A folding walker's seat stands on two crossed struts. This part is the lower arm of a strut, from its foot pivot to the centre pivot.

- Datum: the foot pivot's axis. A steel tube, 14 mm outside, lies on it and passes through the arm.
- The centre pivot's steel hub, 22 mm outside, lies parallel to it at 206.6 mm. The arm ends on the hub.
- Both joints are permanent and rigid.
- Worst load, with a 100 kg sitter: 153 N m at the hub, bending the arm in the plane square to the pivots, and 0.3 kN along it.
- The arm swings 43° about the foot. The side frame's tube stands 17 mm from the foot axis.
- A plastic plug shuts the arm's lower end. It goes 4.5 mm in, and its head is 1.5 mm thick and as wide as the arm.
- The crossing strut's face is 12 mm from this arm's mid-plane.
- Used outdoors; 4,000 a year.

The bending at the hub sizes the section. A square tube of 20 × 20 × 2 with rounded corners has a modulus of 740 mm³, so 153 N m gives 207 MPa, and the 0.3 kN adds about 2. S355 yields at 355 MPa and welds well to the tube and hub. At 20 mm wide, the arm passes the crossing strut with 2 mm to spare.

Stock tube needs no tooling: it is sawn, coped and drilled. The upper end is notched to the hub's 22 mm, so that the weld has a close joint nearly all round. The foot tube goes through a 14 mm hole in both walls and can be welded at each.

The arm runs 12 mm past the foot axis, which leaves 5 mm of wall beyond the hole. Its farthest corner is then √(12² + 10²) = 15.6 mm from the axis, inside the 17 mm. The plug's head reaches further, √(13.5² + 10²) = 16.8 mm, and paint and welding can use up the 0.2 mm that is left. The head's edges must therefore be chamfered by 1 mm: it then reaches √(13.5² + 9²) = 16.2 mm, and the foot clears the frame by 0.8 mm at every angle.

The part in CadQuery (millimetres):

```python
"""Strut foot."""

import math
import cadquery as cq

WALL = 2
PIVOT_Y = 175
RAIL_Y = 150
RAIL_Z = 204
STRUT = 20
STRUT_R = 2.5
STRUT_TAIL = 12
FOOT_D = 14
CENTRE_D = 22


def cos(a):
    return math.cos(math.radians(a))


STRUT_ANGLE = math.degrees(math.atan2(RAIL_Z, PIVOT_Y + RAIL_Y))
STRUT_CROSS = PIVOT_Y / cos(STRUT_ANGLE)


def cope(place, d):
    """The tube that another is notched to sit on; it lies along the z of that place."""
    return place.circle(d / 2).extrude(45, both=True)


CENTRE_COPE = cope(cq.Workplane("YZ", origin=(0, 0, STRUT_CROSS)), CENTRE_D)
CENTRE_GAP = 5
FOOT_HOLE = cq.Workplane("YZ").circle(FOOT_D / 2).extrude(STRUT / 2 + 2, both=True)


def arm(low, high, hole):
    """Each strut is two arms, welded on a hub."""
    plane = cq.Workplane("XY", origin=(0, 0, low))
    bore = (
        plane.rect(STRUT - 2 * WALL, STRUT - 2 * WALL)
        .extrude(high - low)
        .edges("|Z")
        .fillet(STRUT_R - WALL)
    )
    return (
        plane.rect(STRUT, STRUT)
        .extrude(high - low)
        .edges("|Z")
        .fillet(STRUT_R)
        .cut(bore)
        .cut(CENTRE_COPE)
        .cut(hole)
    )


result = arm(-STRUT_TAIL, STRUT_CROSS - CENTRE_GAP, FOOT_HOLE)
```
